The collar fastens a hand sprayer's head to its bottle. Users undo it with wet hands at every refill. Heights are from the neck's rim.

- Neck thread: 27.4 mm over the crest, 25.1 mm at the root, pitch 4.23 mm, crest 0.8 mm wide, flanks 30°; 1.25 turns, rising from 7.3 mm below the rim.
- The bottle's step, 38 mm across, lies 10.2 mm below. The collar must not land on it, even if the gasket, 1.1 mm thick when tight, is crushed flat.
- The head's flange, 25 mm across, has its top at +3.1 mm when tight. Press it down all round.
- Above the flange the head is 21.2 mm across, up to a 28.4 mm foot at +5.3 mm. The collar stays captive there and turns while the head stands still.
- Hand torque: up to 1.8 N m.
- 300,000 a year, with simple tooling.

A threaded cap with an inward lip does the whole job. It is injection moulded in PP, which stretches enough for the thread to strip off a plain core, so the mould needs no unscrewing gear. That limits the ridge to 0.8 mm deep. It overlaps the neck's thread by 0.65 mm a side at the bottom and slightly more higher up. The ridge runs 1.6 turns, so it bears on all of the neck's 1.25 turns and has some left for tightening.

The lip is 1.9 mm thick in a 2.2 mm slot, so the collar turns freely under the head's foot. Its 22.2 mm hole clears the 21.2 mm column and leaves about 1.3 mm of lip on the flange. The collar is 14 mm high, and its rim ends 1.2 mm above the step, more than the gasket can give.

For wet fingers there are 24 rounded ribs, alternately long and short. They run along the mould's pull, so they need no slides.

The model, in CadQuery:

```python
"""Collar. Heights are from its own lower rim, which lies 9 mm below the neck's rim when tight.

Only NECK_THREAD_Z and COLLAR_Z are from the floor under the bottle, 129.2 mm below the neck's rim.
"""

import math
import cadquery as cq

DRAFT = 0.6  # the least that the moulds take
NECK_CREST_R = 13.7
NECK_PITCH = 25.4 / 6
NECK_THREAD_Z, NECK_TURNS, NECK_CREST_W = 121.9, 1.25, 0.8
COLLAR_Z, COLLAR_H, COLLAR_R, COLLAR_TOP_R = 120.2, 14, 15.4, 15.1  # the rim stays clear of the step even on a crushed gasket
COLLAR_LIP, COLLAR_HOLE_R, COLLAR_DRAFT = 1.9, 11.1, 0.8
COLLAR_ROOT_R, COLLAR_CREST_R = 13.85, 13.05  # 28/400 closure thread, 0.8 deep instead of 1.1, the most that strips off a core
RIBS, RIB_R, RIB_TOP_R, RIB_HEIGHTS, RIB_PHASE = 12, 1.3, 16, (9, 5.5), 10


def lean(length, degrees=DRAFT):
    """How far a wall leans over a length."""
    return length * math.tan(math.radians(degrees))


def turned(*points):
    """Revolves an outline of (radius, height) or (radius, height, corner radius) about the z axis."""
    outline = cq.Sketch().polygon([p[:2] for p in points + points[:1]])
    for r, z, corner in [p for p in points if len(p) == 3]:
        outline = outline.reset().vertices(cq.selectors.NearestToPointSelector((r, z, 0))).fillet(corner)
    return cq.Workplane("XZ").placeSketch(outline.reset()).revolve(360, (0, 0, 0), (0, 1, 0))


def thread(root_r, crest_r, crest_w, pitch, z, turns, taper):
    """A right-hand ridge with flanks of 30 degrees, sunk a little into its wall; with taper it narrows as it rises."""
    sunk_r = root_r + math.copysign(0.2, root_r - crest_r)
    half = crest_w / 2 + lean(abs(sunk_r - crest_r), 30)
    corners = [(sunk_r, z - half), (crest_r, z - crest_w / 2), (crest_r, z + crest_w / 2), (sunk_r, z + half)]
    helix = cq.Wire.makeHelix(pitch, pitch * turns, root_r, cq.Vector(0, 0, z), angle=-taper)
    ridge = cq.Workplane("XZ").polyline(corners).close().sweep(cq.Workplane(obj=helix), isFrenet=True)
    return ridge.rotate((0, 0, 0), (0, 0, 1), 45)


def flank_gap(crest_w, overlap):
    """How far a nut's ridge lies behind the screw's when their flanks bear."""
    return crest_w + lean(overlap, 30) + 0.02


under_lip = COLLAR_H - COLLAR_LIP
collar = turned((0, 0), (RIB_TOP_R + 0.15, 0), (RIB_TOP_R + 0.1, 1.2, 0.5), (COLLAR_R, 1.2), (COLLAR_TOP_R, COLLAR_H, 0.8), (0, COLLAR_H))
for k, height in enumerate(RIB_HEIGHTS):
    rib = turned((0, 0.5), (RIB_R, 0.5), (RIB_R - 0.1, height, 1), (0, height)).rotate((0, 0, 0), (0, 0, 1), 180).val()
    ribs = (
        cq.Workplane("XY")
        .polarArray(RIB_TOP_R - RIB_R, RIB_PHASE + k * 180 / RIBS, 360, RIBS)
        .eachpoint(lambda loc: rib.moved(loc))
    )
    collar = collar.union(ribs)

# the ridge bears on the whole of the neck's, and runs on for tightening
bore = turned((0, 0), (COLLAR_ROOT_R, 0), (COLLAR_ROOT_R - lean(under_lip, COLLAR_DRAFT), under_lip), (COLLAR_HOLE_R + 0.05, under_lip), (COLLAR_HOLE_R, COLLAR_H), (0, COLLAR_H))
start = NECK_THREAD_Z - COLLAR_Z - flank_gap(NECK_CREST_W, NECK_CREST_R - COLLAR_CREST_R)
bore = bore.cut(thread(COLLAR_ROOT_R, COLLAR_CREST_R, NECK_CREST_W, NECK_PITCH, start, NECK_TURNS + 0.35, COLLAR_DRAFT))

result = collar.cut(bore)
```
